Two of these hold the snap-on front of a 2U battery module, one at each end. A finger pressing inward with 10 to 25 N should free it. That makes 8,000 a year, for use indoors at 0 to 40 °C.

Sizes are for the right end, in mm from the middle of the front's face: x right, z up, y back.

- Front: two bosses at x 204, z ±10, with their tops at y 9.5, for 2.9 tapping screws. Its side wall, outside x 216.5, is open from y 12 back, z ±27.
- Case: a steel jamb to hook behind, 1.2 thick, front y 32, edge x 209.8. Behind it the space ends at x 213.4.
- Battery cover: ends at x 200 within z ±23, from y 30.8 back; beyond that it reaches x 209.
- Rack opening: ends at x 225.

The latch must snap in by itself when the front is pushed on, and a finger that presses too hard mustn't break it.

A moulded arm can be spring, hook and finger pad at once, so the latch is one injection moulding in PC-ABS V0.

The arm is 1.2 mm thick and 31 mm high, and stands 0.3 mm inside the jamb's edge. Its hook reaches 2.4 mm behind the jamb, with 0.3 mm of play. A 30° ramp on the hook's nose bends the arm as the front is pushed on. The release force is about 20 N, an estimate still to be tested.

A buttress stands 1.4 mm behind the arm at y 22.5. It lets the hook come free, then stops the arm before it is overbent.

The paddle is 15 x 31 mm and 1.6 mm thick. Its upper and lower ends flare out by 3 mm to cradle the finger. They reach x 220.6, which leaves 4.4 mm to the side of the rack opening.

The mould parts on the latch's middle plane. The two screw slots, 3.1 mm wide, run out at the ends of the foot, so they need no slide; only the finger cradle does.

CAD program (build123d, mm):

```python
"""Latch."""

from math import radians, tan
from build123d import *

T = 1.21
FRONT = 32  # where the steel begins
SKIN = 2.5
LATCH_H = 31
SEAT = 9.5  # depth of the tops of the front's bosses, on which the foot sits
LATCH_X, LATCH_Z = 204, 10  # its screws
JAMB_X, CATCH, CATCH_PLAY = 209.8, 2.4, 0.3  # the barb hooks behind the frame's jamb
ARM_X, ARM_T, ARM_ROOT, ARM_SWING = JAMB_X - CATCH_PLAY, 1.2, SEAT + SKIN + 1, 8.5
PADDLE_X, PADDLE_Y, PADDLE_T, FLARE = 217.6, (14, 29), 1.6, 3

back, barb, h = ARM_X - ARM_T, JAMB_X + CATCH, LATCH_H / 2
catch, stem = FRONT + T + CATCH_PLAY, sum(PADDLE_Y) / 2 + 1
stop = back - (stem - ARM_ROOT) * tan(radians(ARM_SWING))
with BuildPart() as p:
    with BuildSketch() as s:  # foot, spring arm, and a barb with a lead-in of 30 degrees
        Polygon((LATCH_X - 4, SEAT), (ARM_X, SEAT), (ARM_X, catch), (barb, catch), (barb, catch + 0.6),
                (back + 1, catch + 5.6), (back, catch + 5.6), (back, SEAT + SKIN), (LATCH_X - 4, SEAT + SKIN), align=None)
        fillet(s.vertices().sort_by_distance((back, SEAT + SKIN))[0], 1)
        with Locations(((back + PADDLE_X) / 2, stem)):
            Rectangle(PADDLE_X - back, PADDLE_T)
        with Locations((PADDLE_X - PADDLE_T, PADDLE_Y[0])):
            Rectangle(PADDLE_T + FLARE + 1, PADDLE_Y[1] - PADDLE_Y[0], align=Align.MIN)
    extrude(amount=h, taper=0.5)
    with BuildSketch():  # a buttress stops the arm before it is overbent
        Polygon((LATCH_X - 3.8, SEAT + 2), (stop, SEAT + 2), (stop, stem), (stop - 3, stem), align=None)
    extrude(amount=SKIN / 2, taper=1)
    with BuildSketch(Plane.XZ):  # the finger cradle
        Polygon((PADDLE_X, 0), (PADDLE_X + 9, 0), (PADDLE_X + 9, h), (PADDLE_X + FLARE, h), (PADDLE_X, h - 6), align=None)
        Polygon((barb + 1, h - 6), (PADDLE_X - PADDLE_T, h - 6), (PADDLE_X + FLARE - PADDLE_T, h), (barb + 1, h), align=None)
    extrude(amount=-FRONT, mode=Mode.SUBTRACT)
    with BuildSketch(Plane.XZ.offset(-SEAT)), Locations((LATCH_X, h)):  # open slots for the screws
        SlotCenterToCenter(2 * (h - LATCH_Z), 3.1, rotation=90)
    extrude(amount=-SKIN, mode=Mode.SUBTRACT)
    mirror(about=Plane.XY)

result = p.part
```
